Four uprights, one set a year, join three horizontal plates into the frame of a box-shaped satellite and hold the edges of its flat walls. Measured from the box's inner vertical edge and its underside, the plates are centred at heights of 8, 270 and 433 mm and have rebates 4 mm deep and 44 mm long beside the edge, with M4 threads 30 mm from it on both sides; the walls lie flat against the uprights, and the roof's underside is at 439 mm. Side and back walls bring M4 screws from outside, 12 mm from the edge at 140 and 350 mm, the front wall has M4 threads 33 mm from the edge at 122, 176, 378 and 410 mm, to be reached from inside, and launch puts at most 2.7 kN along one upright.

A right angle of 40 x 40 x 4 mm lies flush in the rebates and gives both walls a flat seat. It can be sawn from stock 6061 angle and drilled in a jig, so there is almost nothing to machine. Its 304 mm², about 258 at the plate screws, carry 2.7 kN at 10.5 MPa, so the holes set the shape, and strength does not.

The plate screws are countersunk, because the walls lie over them. Their heads sink 2.2 mm into the 4 mm leg. The wall screws thread into the leg itself: 4 mm is nearly six turns of M4, and no nut has to be held inside a closed box. The front wall's screws pass clear holes from within.

All holes are on both legs. One piece then fits every corner when turned by 90°. The clear holes that no screw uses stay empty: the wall closes them from behind, so a cable tie cannot pass round the leg. Cables along an upright need tie bases bonded to its inner faces.

The part in OpenSCAD (millimetres):

```openscad
// Corner post.

$fn = 96;

SCREW = 4;
CLEAR = 4.5;
SUNK_HEAD = 8.96;  // ISO 10642
BODY_H = 450;
SKIN_T = 1;
CORE_T = 9;
PANEL_T = CORE_T + 2 * SKIN_T;
IN_Z = BODY_H - PANEL_T;
BOTTOM_T = 16;
DECK_Z = 264;
DECK_T = 12;
TOP_FRAME_T = 12;
TOP_FRAME_Z = IN_Z - TOP_FRAME_T;
PLATE_LEVELS = [BOTTOM_T / 2, DECK_Z + DECK_T / 2, TOP_FRAME_Z + TOP_FRAME_T / 2];
POST_LEG = 40;
POST_T = 4;
POST_SCREW = 30;
POST_WALL_SCREW = 12;
POST_FRONT_SCREW = 33;
POST_WALL_LEVELS = [140, 350];
POST_FRONT_LEVELS = [122, 176, 378, 410];  // a driver reaches the front wall's screws over the equipment in the box

module drilled(d, depth) {
    translate([0, 0, -1])
        cylinder(d = d, h = depth + 1.5);
}

module countersunk(d, head_d, depth) {
    r = d / 2;
    head = head_d / 2;
    deep = depth + 0.5;
    rotate_extrude()
        polygon([[0, -1], [head, -1], [head, 0], [r, head - r], [r, deep], [0, deep]]);
}

module on_both_legs(along, levels) {
    for (z = levels) {
        translate([along, 0, z]) rotate([-90, 0, 0]) children();
        translate([0, along, z]) rotate([0, 90, 0]) children();
    }
}

module corner_post_holes() {
    // plate screws
    on_both_legs(POST_SCREW, PLATE_LEVELS)
        countersunk(CLEAR, SUNK_HEAD, POST_T);
    // wall screws, tapped
    on_both_legs(POST_WALL_SCREW, POST_WALL_LEVELS)
        drilled(SCREW, POST_T);
    // front panel screws and cable ties
    on_both_legs(POST_FRONT_SCREW, POST_FRONT_LEVELS)
        drilled(CLEAR, POST_T);  // no ties in fact: the walls close the spare holes
}

module angle_section(leg, wall) {
    polygon([[0, 0], [leg, 0], [leg, wall], [wall, wall], [wall, leg], [0, leg]]);
}

difference() {
    linear_extrude(height = IN_Z)
        angle_section(POST_LEG, POST_T);
    corner_post_holes();
}
```
